- Front half of an adapter joining two pairs of LC plugs.
- Datum: plane where the ferrules meet, midway between the fibres; x toward the mouth, z up, mm.
- Plugs: IEC 61754-20, pitch 6.25, catch at x 9.95, sleeve holder about 2.9 across ending at x 4, ferrule 1.25.
- Two sleeves, 1.62 x 6.8, centred on the datum, must float but stay in.
- Rear half: outline 12.9 x 9.45, z -6.15 to 3.3. Its spigot, 11.7 x 8.25, runs from x -0.7 to 0, and a rim 0.7 thick round its edge runs on to x 0.5. Side notches, 12.9 apart and 2.5 high at z 0, span x -0.7 to -1.8. Permanent joint, 40 N.
- Frame: bore 13.1 x 9.6; ledges at x 1.8 admit stops 15.2 wide, z -4.8 to 2.9.
- Spring clip: 0.2 strip, 9.6 long, over top and sides; its front edge pushes 40 N at x 11.6.
- Damp, 70 °C, V-0. Walls mould from 0.9 in unfilled resin, 0.8 in glass-filled; machining available.
- Yearly: 200,000.

Ports and sleeve holders must keep their size in damp and heat, so the half is moulded in PBT-GF30 V-0, with the mould opening along the fibres, and slides above and below that form the outside, the clip's recess and the windows for the plugs' ears. The ports taper only 0.2° a side, from about 4.72 mm behind their wider mouths to 4.63 mm at the floor.

A 1.75 mm seat gives each sleeve 0.13 mm of float, and a 1.4 mm mouth passes the ferrule but retains the sleeve. The holder's wall is then 0.6 mm, too thin to mould, so the seat is moulded smaller and drilled.

The joint is an ultrasonic weld. A lip 0.8 mm thick overlaps the spigot by 0.2 mm a side, which melts, and a groove beyond takes the flash. Two side pegs guide the halves together first.

The clip lies in a recess 0.15 mm deep and 9.8 long. Its front wall bears about 40 / (0.15 x 26) = 10 MPa. Stops 15.0 mm wide meet the ledges, off centre in height like the room there, so the adapter can't enter upside down.

The model, in CadQuery:

```python
"""Front housing."""

import cadquery as cq
from math import radians, tan

DRAFT = 0.5
LEAN = tan(radians(DRAFT))
EDGE_R = 0.3
SMALL_R = 0.15
LEAD_IN = 0.2
HALF_L, BODY_W, BODY_H, BODY_R, BODY_TOP = 15, 12.9, 9.45, 0.4, 3.3
BODY_BOTTOM = BODY_TOP - BODY_H
RELIEF_R, RELIEF_Z = 2, -3.05
PARTING_Z = -4.6  # where the clip's recess and the stops begin
STOP_W, STOP_H, STOP_L = 15, 7.3, 1.8  # off centre in height, so that the adapter enters the frame one way up only
PITCH, PORT, PORT_R, PORT_TAPER = 6.25, 4.73, 0.3, 0.2  # LC adapter, IEC 61754-20
PORT_YS = (-PITCH / 2, PITCH / 2)
MOUTH_W, MOUTH_L = 4.85, 2
NECK_W, KEY_W, EARS_W = 3.5, 2.7, 4.6  # LC keyways, IEC 61754-20
RAIL_Z, EARS_Z, KEY_Z = -3, -4.35, -5.35
SHOULDER_X, SHOULDER_Z = 9.95, -4  # LC catch, IEC 61754-20
WINDOW_L, WINDOW_W, FLOOR_X, KEY_END = 2.4, 1.05, 1.1, 1.6
CHANNEL_W, CHANNEL_H = 5.7, 1.1
CHANNEL_L = 2.4
TUBE_D, TUBE_X, TUBE_MOUTH_D = 2.97, 4, 1.4  # LC sleeve holder, IEC 61754-20
SEAT_D, SEAT_X, SEAT_CONE = 1.75, 3.5, 0.1
LIP_T, LIP_L, GROOVE_W, GROOVE_DEEP, JOINT_R = 0.8, 0.7, 0.8, 0.6, 1  # shear joint, welded over 1 of depth
PEG_W = 0.9
PEG_H = 2.4
PEG_L = 2
PEG_YS = (-(BODY_W + PEG_W) / 2, (BODY_W + PEG_W) / 2)
MARK_DEEP, MARK_L, MARK_H, MARK_SPAN, MARK_D, MARK_Z = 0.05, 3, 0.4, 12, 1.1, -5.35  # ejector marks
RECESS_X, RECESS_DEEP = 11.6, 0.15  # the frame's bore leaves the clip too little room to climb out
CLIP_R = 0.8


def tapered(width, low, high, start, end, taper=DRAFT, r=SMALL_R, ys=(0,)):
    """Rounded bars along -x, true to size at start, that narrow toward end (or widen, if taper is negative)."""
    section = (
        cq.Sketch()
        .push([(-y, (low + high) / 2) for y in ys])
        .rect(width, high - low)
        .reset()
        .vertices()
        .fillet(r)
    )
    plane = cq.Plane(origin=(start, 0, 0), xDir=(0, -1, 0), normal=(-1, 0, 0))
    return cq.Workplane(plane).placeSketch(section).extrude(start - end, taper=taper)


def body_section(inset, r):
    """The housing's outline across the fibres, drafted up and down from the parting line."""
    side = [(BODY_W / 2 - inset - LEAN * abs(z - PARTING_Z), z) for z in (BODY_BOTTOM, PARTING_Z, BODY_TOP - inset)]
    outline = [*side, *[(-y, z) for y, z in side[::-1]], side[0]]
    return cq.Sketch().polygon(outline).vertices("<Y or >Y").fillet(r)


def ports():
    """Two LC ports with their keyways."""
    room = (
        tapered(PORT, -PORT / 2, PORT / 2, HALF_L, FLOOR_X, PORT_TAPER, PORT_R, PORT_YS)
        .union(tapered(MOUTH_W, -PORT / 2, PORT / 2 - CHANNEL_H / 2, HALF_L, HALF_L - MOUTH_L, PORT_TAPER, PORT_R, PORT_YS))
        .union(tapered(NECK_W, SHOULDER_Z + EDGE_R, 0, HALF_L, FLOOR_X, PORT_TAPER, ys=PORT_YS))
        .union(tapered(KEY_W, KEY_Z, 0, HALF_L, KEY_END, PORT_TAPER, ys=PORT_YS))
        .union(tapered(CHANNEL_W, PORT / 2 - CHANNEL_H, PORT / 2, HALF_L, HALF_L - CHANNEL_L, PORT_TAPER, ys=PORT_YS))
        .union(tapered(PORT + 2 * LEAD_IN, -PORT / 2 - LEAD_IN, PORT / 2 - CHANNEL_H / 2, HALF_L, HALF_L - 1.5 * LEAD_IN,
                       45, PORT_R + LEAD_IN, PORT_YS))
    )
    # a ramp bends the plug's latch until its ears pass the shoulder, and runs on level over the windows
    window_end = SHOULDER_X - WINDOW_L
    for y in PORT_YS:
        ramp = (
            cq.Workplane("XZ", origin=(0, y + EARS_W / 2, 0))
            .polyline([(window_end, SHOULDER_Z), (SHOULDER_X, SHOULDER_Z), (HALF_L, EARS_Z), (HALF_L, RAIL_Z), (window_end, RAIL_Z)])
            .close()
            .extrude(EARS_W)
        )
        room = room.union(ramp)
    # the wall behind the windows is cored out
    return room.union(tapered(EARS_W, SHOULDER_Z, RAIL_Z - LEAD_IN, window_end, KEY_END, ys=PORT_YS))


def relief():
    """Room for the plugs' levers."""
    return (
        cq.Workplane("XY", origin=(HALF_L - RELIEF_R, 0, RELIEF_Z - BODY_H))
        .box(BODY_H, 2 * BODY_W, BODY_H, centered=(False, True, False))
        .edges("|Y")
        .fillet(RELIEF_R)
    )


def windows():
    # Four windows in the keyway wall, whose outer ends catch the plugs' ears
    height = SHOULDER_Z - BODY_BOTTOM
    flare = 2 * LEAN * height
    offset = (EARS_W - WINDOW_W) / 2
    return (
        cq.Workplane("XY", origin=(0, 0, BODY_BOTTOM))
        .pushPoints([(SHOULDER_X - WINDOW_L / 2, y + dy) for y in PORT_YS for dy in (-offset, offset)])
        .rect(WINDOW_L + flare, WINDOW_W + flare)
        .extrude(height, taper=DRAFT)
    )


def holder_tube():
    # The tube on a port's floor
    tip = TUBE_D / 2 - LEAN * (TUBE_X - FLOOR_X)
    return (
        cq.Workplane("XY")
        .polyline([(FLOOR_X, 0), (TUBE_X, 0), (TUBE_X, tip - SMALL_R), (TUBE_X - SMALL_R, tip), (FLOOR_X, TUBE_D / 2)])
        .close()
        .revolve(360, (0, 0, 0), (1, 0, 0))
    )


def holder_bore():
    # The sleeve's seat, the lip that keeps it in, and the funnel for the ferrule
    mouth, seat = TUBE_MOUTH_D / 2, SEAT_D / 2
    return (
        cq.Workplane("XY")
        .polyline([(0, 0), (TUBE_X, 0), (TUBE_X, mouth + LEAD_IN), (TUBE_X - LEAD_IN, mouth), (SEAT_X + SEAT_CONE, mouth),
                   (SEAT_X, seat), (EDGE_R, seat), (0, seat + EDGE_R)])
        .close()
        .revolve(360, (0, 0, 0), (1, 0, 0))
    )


def joint_block(inset, start, end, taper):
    # A block whose wall is the lip's or the groove's
    return tapered(BODY_W - 2 * inset, BODY_BOTTOM + inset, BODY_TOP - inset, start, end, taper, max(JOINT_R - inset, SMALL_R))


def housing_half(start):
    half = (
        cq.Workplane("YZ", origin=(start, 0, 0))
        .placeSketch(body_section(0, BODY_R))
        .extrude(HALF_L - start)
        .faces(">X")
        .edges()
        .fillet(SMALL_R)
    )
    # side stops
    stops = (
        cq.Workplane("XY", origin=(0, 0, PARTING_Z))
        .placeSketch(cq.Sketch().rect(2 * STOP_L, STOP_W).vertices().fillet(SMALL_R))
        .extrude(STOP_H, taper=DRAFT)
    )
    beyond = cq.Workplane("YZ", origin=(start, 0, 0)).rect(2 * STOP_W, 2 * STOP_W).extrude(-2 * STOP_L)
    half = half.union(stops.cut(beyond))
    for room in (ports(), relief(), windows()):
        half = half.cut(room)
    for y in PORT_YS:
        half = half.union(holder_tube().translate((0, y, 0)))
        half = half.cut(holder_bore().translate((0, y, 0)))
    # ejector marks
    end_marks = (
        cq.Workplane("YZ", origin=(HALF_L, 0, 0))
        .pushPoints([(y, (PORT / 2 + BODY_TOP - SMALL_R) / 2) for y in PORT_YS])
        .rect(MARK_L, MARK_H)
        .pushPoints([(0, -CHANNEL_H / 2)])
        .rect(2 * MARK_H, MARK_L)
        .pushPoints([(-MARK_SPAN / 2, -CHANNEL_H / 2), (MARK_SPAN / 2, -CHANNEL_H / 2)])
        .rect(MARK_H, MARK_L)
        .extrude(-MARK_DEEP)
    )
    round_mark = (
        cq.Workplane("YZ", origin=(HALF_L - RELIEF_R - MARK_DEEP, 0, MARK_Z))
        .circle(MARK_D / 2)
        .extrude(EDGE_R)
    )
    return half.cut(end_marks).cut(round_mark)


recess = (
    cq.Workplane("XY", origin=((STOP_L + RECESS_X) / 2, 0, PARTING_Z))
    .placeSketch(cq.Sketch().rect(RECESS_X - STOP_L, 2 * BODY_W).vertices().fillet(EDGE_R))
    .extrude(BODY_H, taper=-DRAFT)
    .cut(cq.Workplane("YZ").placeSketch(body_section(RECESS_DEEP, CLIP_R)).extrude(HALF_L))
)
# a lip stands round the rear half's spigot, and its inner wall runs on into the groove
socket = joint_block(LIP_T, GROOVE_DEEP, -LIP_L, -DRAFT).cut(joint_block(LIP_T + GROOVE_W, GROOVE_DEEP, 0, DRAFT))
pegs = (
    tapered(PEG_W, -PEG_H / 2, PEG_H / 2, -LIP_L, -LIP_L - PEG_L, r=LEAD_IN + SMALL_R, ys=PEG_YS)
    .faces("<X")
    .edges()
    .chamfer(EDGE_R)
)
housing = (
    housing_half(-LIP_L)
    .cut(recess)  # for the clip, on the top and both sides
    .cut(socket)
    .union(pegs)
)

result = housing
```
